- Visible cover of a robot's neck, between the shoulder's collar and the nodding head. No finger may get caught.
- Datum: the nodding axis over the neck's centre; ahead is where the face looks.
- Below: a 62 mm round collar ends at −68. The sleeve turns above it; heights stray by 1.3 mm.
- Fixing: flange, 54 mm round, with its top at −59, M3 threads 23 mm fore and aft. Bracket feet occupy 18 mm fore and aft of centre.
- Head: nods 10 degrees down, 30 up. Its shell edges sweep 53.5 mm from the axis in front and 36.5 behind, in a slot 65 mm wide.
- The pivots cross both sides. Nuts reach in to 29 mm from the middle, 40 ahead and 17 behind the axis, 5 above and below it, and nod with the head.
- The head's mechanism is lowered in from above.
- Touched, not loaded. 1,000 a year.

A gap that opens and closes as the head nods would pinch. So the top is a barrel about the nodding axis, R52 in front and R35 behind. The head's edges pass it at 1.5 mm at every angle. It rises 12 mm above the axis, which still covers both edges at the ends of the nod. At 62 mm wide it leaves 1.5 mm on each side in the slot. The round under it widens with its draft to 63.3 mm at the notches' floor, which still leaves at least 0.8 mm.

Below, it becomes a round of 61.6 mm to match the collar, and ends 1.8 mm above it, more than the 1.3 mm of stray.

Each side is notched from 45 ahead to 26 behind and down to −17. The nuts swing as low as −16.

Two lugs, 2 mm thick, lie on the flange beyond the bracket feet. The inside is open straight upward, for the mechanism and for the mould's core. At 1,000 a year, moulded ABS gives this shape in one piece, with walls of about 2.5 mm and 1 degree of draft. The barrel is the exception. Its outside turns in above the axis but the core leaves straight upward, so its wall is 1.9 mm at the rim, and 3.5 in front and 4.2 behind at the axis' height. A sink mark may show there, above all behind; look for it on the first mouldings.

CAD program (CadQuery, mm):

```python
"""Neck sleeve. About the tilt axis. Both ends of the head's slot run round the barrel at a gap that no finger enters and that never changes."""

import math
import cadquery as cq

NECK_SEAM_Z = 842
TILT_Z = 910
THIN_WALL = 2.5
WELL_WALL = 2
NECK_D = 62
NECK_BORE = 57
NECK_SEAM = 1.8  # between collar and sleeve, whose heights stray by 1.3 at most
CHIN_R, NAPE_R, BARREL_HALF, BARREL_TOP = 52, 35, 31, 12  # the sleeve's barrel, about the tilt axis
BARREL_NOTCH = (-45, 26, -17)  # front, back and floor of the notch in each side, for the pivots
SPINDLE_TOP = 851
SLEEVE_SCREWS = [(0, -23), (0, 23)]
CLEAR = {2: 2.4, 3: 3.4, 3.5: 3.9, 4: 4.5, 5: 5.5, 6: 6.6}  # clearance holes


def taper(z, way, d, length, draft=1.0):
    """A drafted round that has the diameter d at the height z and grows along the way, up (1) or down (-1)."""
    cone = cq.Solid.makeCone(
        d / 2, d / 2 + length * slope(draft), length, cq.Vector(0, 0, z), cq.Vector(0, 0, way)
    )
    return cq.Workplane(obj=cone)


def slope(angle):
    return math.tan(math.radians(angle))


def barrel(wall=0.0):
    """Chin and nape, round about the tilt axis. With wall: the room inside, which runs straight up from where they turn in again."""
    low, high = [BARREL_HALF - wall + z * slope(1) for z in (-60, 60)]
    sides = (
        cq.Workplane("XZ", origin=(0, CHIN_R, 0))
        .polyline([(low, -60), (high, 60), (-high, 60), (-low, -60)])
        .close()
        .extrude(3 * CHIN_R)
    )
    halves = []
    for way, r in ((-1, CHIN_R), (1, NAPE_R)):
        rim = math.sqrt(r ** 2 - BARREL_TOP ** 2) - 0.75 * wall
        corners = [(0, wall - r), (0, BARREL_TOP), (way * rim, BARREL_TOP)]
        if wall:
            corners.append((way * (rim - 0.4), -math.sqrt((r - wall) ** 2 - (rim - 0.4) ** 2)))
        middle = (r - wall) * math.sqrt(0.5)
        half = (
            cq.Workplane("YZ")
            .polyline(corners)
            .threePointArc((way * middle, -middle), corners[0])
            .close()
            .extrude(NECK_D, both=True)
            .intersect(sides)
        )
        if not wall:
            half = half.edges("not %LINE").fillet(4)
        halves.append(half)
    return halves[0].union(halves[1])


def barrel_notch():
    front, back, floor = BARREL_NOTCH
    return (
        cq.Workplane("YZ")
        .polyline([(front, floor), (back, floor), (back + 0.6, BARREL_TOP + 5), (front - 0.6, BARREL_TOP + 5)])
        .close()
        .extrude(NECK_D, both=True)
        .edges("|X")
        .edges("<Z")
        .fillet(3)
    )


foot, lug, nape = NECK_SEAM_Z + NECK_SEAM - TILT_Z, SPINDLE_TOP - TILT_Z, BARREL_NOTCH[2] + 3.5

lugs = (
    cq.Workplane("XY", origin=(0, 0, lug))
    .circle(NECK_BORE / 2 + 1)
    .extrude(WELL_WALL)
    .cut(cq.Workplane("XY", origin=(0, 0, lug)).box(NECK_D, 38, WELL_WALL, centered=(True, True, False)))
    .cut(
        cq.Workplane("XY", origin=(0, 0, lug))
        .pushPoints(SLEEVE_SCREWS)
        .circle(CLEAR[3] / 2)
        .extrude(WELL_WALL)
    )
)

sleeve = (
    taper(foot, 1, NECK_D - 0.4, nape - foot)
    .union(barrel())
    .cut(taper(lug, 1, NECK_BORE, nape - lug + 1))
    .cut(taper(lug, -1, NECK_BORE, lug - foot))
    .cut(barrel(THIN_WALL))
    .cut(barrel_notch())
    .union(lugs)
)

result = sleeve
```
